A delivery robot charges by driving against a dock, whose sprung contacts press on three level strips on its end. Design the strip.
- Current: 20 A.
- The dock's contact may land up to 50 mm to either side of the middle, and rubs at every docking.
- The strips lie above each other at 24 mm pitch, on a plastic panel 6 mm thick.
- Behind the strip's middle, a brass sleeve of 10 mm diameter with a 4.5 mm bore comes through the panel and takes the current on to a cable.
- The panel has 4.5 mm holes 35 mm to either side of the middle.
- Nothing may stand out of the front face, where the contact slides.
- Indoor air, wiped with disinfectant; 600 a year.

Copper carries the current with little heat, and nickel plating keeps the rubbed face from tarnishing. The strip is 150 mm long, so a contact 50 mm off centre still has 25 mm to the end. At 16 mm high it leaves 8 mm of plastic between neighbours.

The 5 mm thickness is for the threads. All three holes, at the middle and at ±35 mm, are tapped M4, so every screw comes from behind and the front has no heads. The middle screw clamps strip and sleeve metal to metal; the outer two only hold the strip to the panel.

Even at a hole, (16 − 4) x 5 = 60 mm² remains, which is 0.33 A/mm² at 20 A. The outline is laser-cut with R4 corners, then the holes are tapped and the strip is plated. The strip stands 5 mm proud of the panel: left sharp, its front edges could cut a hand that wipes it, and a burr at a hole would scrape the dock's contact. So the front's outline and the mouths of its three holes are broken by 0.3 mm x 45° before plating.

The part in FreeCAD (millimetres):

```python
"""Contact strip."""

import FreeCAD as App
import Part
from FreeCAD import Vector

RIGHT = Vector(1, 0, 0)
CONTACT_L = 150
CONTACT_H = 16
CONTACT_T = 5
CONTACT_SCREW_Y = 35
EDGE_BREAK = 0.3  # x 45 degrees, before plating, on the front's outline and hole mouths


strip = Part.makeBox(CONTACT_T, CONTACT_L, CONTACT_H, Vector(0, -CONTACT_L / 2, -CONTACT_H / 2))
corners = [e for e in strip.Edges if abs(e.Length - CONTACT_T) < 1e-6]
strip = strip.makeFillet(4, corners)

holes = [
    Part.makeCylinder(4 / 2, CONTACT_T, Vector(0, k * CONTACT_SCREW_Y, 0), RIGHT)
    for k in (-1, 0, 1)
]
strip = strip.cut(holes)

front = [e for e in strip.Edges if abs(e.CenterOfMass.x - CONTACT_T) < 1e-6]
strip = strip.makeChamfer(EDGE_BREAK, front)

result = strip
Part.show(result)
```
